This plate closes the front of a welded aluminium box on a robot gripper, and carries everything ahead of it. Six are needed a year. All positions are from the middle of its front face, across / up.
- Behind: two upright walls, 12 mm thick, outer faces at ±116, ends at ±96 high; two level decks, 12 mm thick, centred at ±84 high.
- In front: a steel flange, 232 x 216 mm, with M10 threads at ±72 / ±38. It has a 10 mm dowel hole at 52 / 91, and a slot for the second dowel at -52 / -91. The dowels are 20 mm long, half in each plate, and stay in this one.
- Screws are driven from behind, through the box.
- Load: 290 N m tipping forward, and 1.7 kN in any direction.
- The front face must be flat and true to the gripper's wrist seat after welding.
- Every kilogram counts on the robot.

It has to weld to aluminium walls, so it is 6061, laser-cut from 20 mm plate. After welding, the front is faced to 18 mm and the holes are made in the same fixture as the wrist seat, which removes the weld's pull.

The outline matches the steel flange. The corners are cut off by 12 mm, starting where the walls end. Above and below the decks an 18 mm ledge is left for the seams.

The dowel holes are 9.98 mm for a press fit and only 12 mm deep. The outer face of a deck meets the plate right behind each, and the 6 mm floor keeps the hole out of that seam.

A window of 96 x 130 mm saves 0.6 kg. It leaves 18 mm of metal beside each 11 mm screw hole. The tipping load adds 290 / 0.076 / 2 = 1.9 kN to a screw, far below the 22 kN that 45 N m of tightening gives.

CAD program (FreeCAD, mm):

```python
"""Frame flange, lying on its back: x is across, y is up, and the front face is at z = 18."""

import FreeCAD as App
import Part
from FreeCAD import Vector

CLEARANCE = {4: 4.5, 5: 5.5, 6: 6.6, 8: 9, 10: 11}
LEAD_IN = 0.5
DOWEL_DEPTH = 12
BIG_DOWEL_SEAT = 9.98
SEAT_PLATE = 18
FLANGE_W, FLANGE_H, FLANGE_CORNER = 232, 216, 12
FLANGE_DOWEL_AT = (52, 91)
FLANGE_SCREW_AT = (72, 38)  # driven from behind
FLANGE_WINDOW = (96, 130)
WINDOW_R = 12


def four(x, y):
    return [(i * x, j * y) for i in (-1, 1) for j in (-1, 1)]


def block(w, h):
    """A box as thick as the plate, centred on the z axis."""
    return Part.makeBox(w, h, SEAT_PLATE, Vector(-w / 2, -h / 2, 0))


def upright_edges(shape):
    return [e for e in shape.Edges if e.BoundBox.ZLength > SEAT_PLATE / 2]


def hole_form(d, depth):
    points = [
        (0, 0),
        (d / 2 + LEAD_IN, 0),
        (d / 2, -LEAD_IN),
        (d / 2, -depth),
        (0, -depth),
        (0, 0),
    ]
    profile = Part.Face(Part.makePolygon([Vector(x, 0, z) for x, z in points]))
    return profile.revolve(Vector(0, 0, 0), Vector(0, 0, 1), 360)


def holes(points, d, depth):
    """Holes down from the points, each with a lead-in."""
    form = hole_form(d, depth)
    return [form.translated(Vector(*p)) for p in points]


def level(points, z):
    return [(x, y, z) for x, y in points]


FLANGE_DOWELS = [FLANGE_DOWEL_AT, (-FLANGE_DOWEL_AT[0], -FLANGE_DOWEL_AT[1])]

flange = block(FLANGE_W, FLANGE_H)
flange = flange.makeChamfer(FLANGE_CORNER, upright_edges(flange))
window = block(*FLANGE_WINDOW)
window = window.makeFillet(WINDOW_R, upright_edges(window))

flange = flange.cut(
    [window]
    + holes(level(four(*FLANGE_SCREW_AT), SEAT_PLATE), CLEARANCE[10], SEAT_PLATE)
    + holes(level(FLANGE_DOWELS, SEAT_PLATE), BIG_DOWEL_SEAT, DOWEL_DEPTH)
)

result = flange
Part.show(result)
```
